Each corner of a rail trolley's side frame is a small deck, and this member is one of the two that join its front tube to the frame's long beam. Beam and front tube are 60 mm square steel tubes at the same level, with 240 mm between their facing sides. Measured from the beam's face, a third 60 mm tube butts against this member's side at 80 mm; some members also carry a welded ledge, 80 mm long and 13 mm high, centred at 52 mm. In a 3 g jolt the wheel pushes up with 1.9 kN, 171 mm out from the beam, shared by the two members. The frame is welded, then powder coated and baked, and its mass counts. Yearly need: 96.

This is a short beam in bending, welded at both ends, so a piece of standard tube does the job: 60 x 60 x 2 mm S235, sawn square to 240 mm. The same outside size as its neighbours puts all faces flush, and the ends butt without notching.

Half the wheel's force on the 171 mm lever is 950 N x 171 mm = 162 N·m. The section has a modulus of about 8,400 mm³, so the stress is 19 MPa. The 2 mm wall is therefore ample, and keeps the piece to about 0.9 kg.

Welding closes both ends. A 5 mm hole in the underside, 60 mm from the middle, lets the air out when the frame is baked, and lets water drain later.

The model, in CadQuery:

```python
"""Deck side, about the middle of its length: x runs along it, from the beam's face at -120 to the front tube at 120, and z is up."""

import cadquery as cq

VENT_D = 5  # in the underside of each closed tube
WALL = 2
TUBE_R = 4
TUBE = 60
DECK_V = 105
BEAM_V = -225
BEAM_FACE = BEAM_V + TUBE / 2


def bar(length, size, radius):
    """A square bar along x with rounded corners."""
    return cq.Workplane("XY").box(length, size, size).edges("|X").fillet(radius)


size = TUBE
length = DECK_V - TUBE - BEAM_FACE

vent = (
    cq.Workplane("XY", origin=(length / 4, 0, -size / 2))
    .circle(VENT_D / 2)
    .extrude(2 * WALL)
)

result = (
    bar(length, size, TUBE_R)
    .cut(bar(length, size - 2 * WALL, TUBE_R - WALL))
    .cut(vent)
)
```
